In a robot's shoulder, one piece joins the gear's output to the next casting. Heights run from the seat of the gear's cup, positive toward the gear.
- Cup: boss 72 mm across, eight M12 on a 54 mm circle. A loose ring, 35.96 mm across, centres it and reaches 3 mm past the seat to each side.
- Crossed roller bearing, 130 mm bore, front face at +11. Its inner ring may be borne on up to 137 mm diameter. A nut of 140 mm bore surrounds that place, from +1 to +11.
- A sleeve of 130 mm outside and 119 mm bore comes through the bearing and ends at +3.3. It has sixteen M3 threads on a 124.5 mm circle and must be drawn forward.
- Casting: socket 164 mm bore, 17 mm deep, mouth at −7, with eighteen radial M5 screws 8 mm behind it.
- A lip seal runs on 158 mm, from −6 to −1.
- A cable tube, 25.95 mm across, passes through the middle and is bonded in there.
- Peak torque 1,147 N·m. 400 a year.

Cup, bearing and sleeve must share one axis, so the flange is turned, with the seats for cup and bearing cut in one chucking. A neck of 137 mm rises to the bearing's inner ring. Inside it, a 130 mm bore centres the sleeve, and a step at +3 leaves 0.3 mm so that the screws clamp the ring and not the sleeve's end.

C45 is chosen for the M12 threads. At 53 kN of preload, 11.5 mm of thread sees 53,000 / (0.75 × π × 12 × 11.5) = 163 MPa of shear, close to what 6061 aluminium bears. The floor is 12 mm thick to hold these threads. By friction the eight screws carry 8 × 53,000 × 0.15 × 0.027 = 1,720 N·m against 1,147.

Toward the casting a spigot with a 13 mm wall takes the radial M5 threads. Each screw carries 1,147 / 0.082 / 18 = 777 N, or 55 MPa. The steel rim is also the seal's track. The piece is blackened against rust.

CAD program (CadQuery, mm):

```python
"""Output flange 45. z = 0 is the housing's output face; the cup's seat, the brief's zero, lies at z = 6."""

import cadquery as cq

GAP = 1  # between a housing and the casting that turns on it
SLIP = 0.02
TIGHT = 0.02
LEAD_IN = 0.5
EDGE = 0.3
CLEAR = {2.5: 2.9, 3: 3.4, 4: 4.5, 5: 5.5, 6: 6.6, 8: 9, 10: 11, 12: 13.5, 16: 18}

# The socket's ring: radial countersunk screws
ring_bore = 82  # socket radius
ring_depth = 17
ring_row = 8  # screws behind the face
ring_d = 5  # screw size
ring_count = 18
ring_lip = 13  # wall of the spigot
ring_play = 0.045  # a side

# Heights run from the housing's output face toward the cap
face, top = 6, 17  # cup's seat, bearing's face
seal_d = 158  # track of the output seal
flange_floor = 6
tube_d = 26  # cable tube's seat in the flange

REGISTER = 3  # from the cup's seat up to the step under the sleeve, and also down to the floor under the centring ring
GEAR_BOSS_BORE = 36
ROLLER_BORE = 130
ROLLER_SHOULDER = 137
SLEEVE_BORE = 119

# Circles of cap screws, class 12.9: pitch circle, count, size
BOSS_BOLTS = (54, 8, 12)
SLEEVE_BOLTS = (124.5, 16, 3)


def flange_spigot():
    """The side of a flange's half section that faces the socket."""
    end, spigot, dish = -GAP - ring_depth, ring_bore - ring_play, ring_bore - ring_lip
    return [
        (tube_d / 2, -flange_floor + LEAD_IN),
        (tube_d / 2 + LEAD_IN, -flange_floor),
        (dish, -flange_floor),
        (dish, end + LEAD_IN),
        (dish + LEAD_IN, end),
        (spigot - LEAD_IN, end),
        (spigot, end + LEAD_IN),
        (spigot, -GAP - EDGE),
        (spigot - EDGE, -GAP),
        (seal_d / 2, -GAP),
    ]


def cup_flange_section():
    """Its neck centres the sleeve and bears on the roller bearing's inner ring; the ring that centres the cup is pressed into its face."""
    neck, register, seat = ROLLER_SHOULDER / 2, ROLLER_BORE / 2, GEAR_BOSS_BORE / 2 - SLIP - TIGHT
    return [
        *flange_spigot(),
        (seal_d / 2, face - LEAD_IN),
        (seal_d / 2 - LEAD_IN, face),
        (neck, face),
        (neck, top - EDGE),
        (neck - EDGE, top),
        (register + LEAD_IN, top),
        (register, top - LEAD_IN),
        (register, face + REGISTER),
        (SLEEVE_BORE / 2, face + REGISTER),
        (SLEEVE_BORE / 2, face),
        (seat + EDGE, face),
        (seat, face - EDGE),
        (seat, face - REGISTER),
        (tube_d / 2, face - REGISTER),
    ]


flange = cq.Workplane("XZ").polyline(cup_flange_section()).close().revolve(360, (0, 0), (0, 1))

# threads stand at the major diameter
pcd, count, d = BOSS_BOLTS
flange = (
    flange.copyWorkplane(cq.Workplane("XY", origin=(0, 0, face)))
    .polarArray(pcd / 2, 180 / count, 360, count)
    .hole(d)
)

pcd, count, d = SLEEVE_BOLTS
flange = (
    flange.copyWorkplane(cq.Workplane("XY", origin=(0, 0, face + REGISTER)))
    .polarArray(pcd / 2, 180 / count, 360, count)
    .hole(CLEAR[d])
)

# the socket's radial screws
screw = (
    cq.Workplane("YZ", origin=(ring_bore - ring_lip - 2, 0, -GAP - ring_row))
    .circle(ring_d / 2)
    .extrude(ring_lip + 2)
)
for k in range(ring_count):
    flange = flange.cut(screw.rotate((0, 0, 0), (0, 0, 1), (k + 0.5) * 360 / ring_count))

result = flange
```
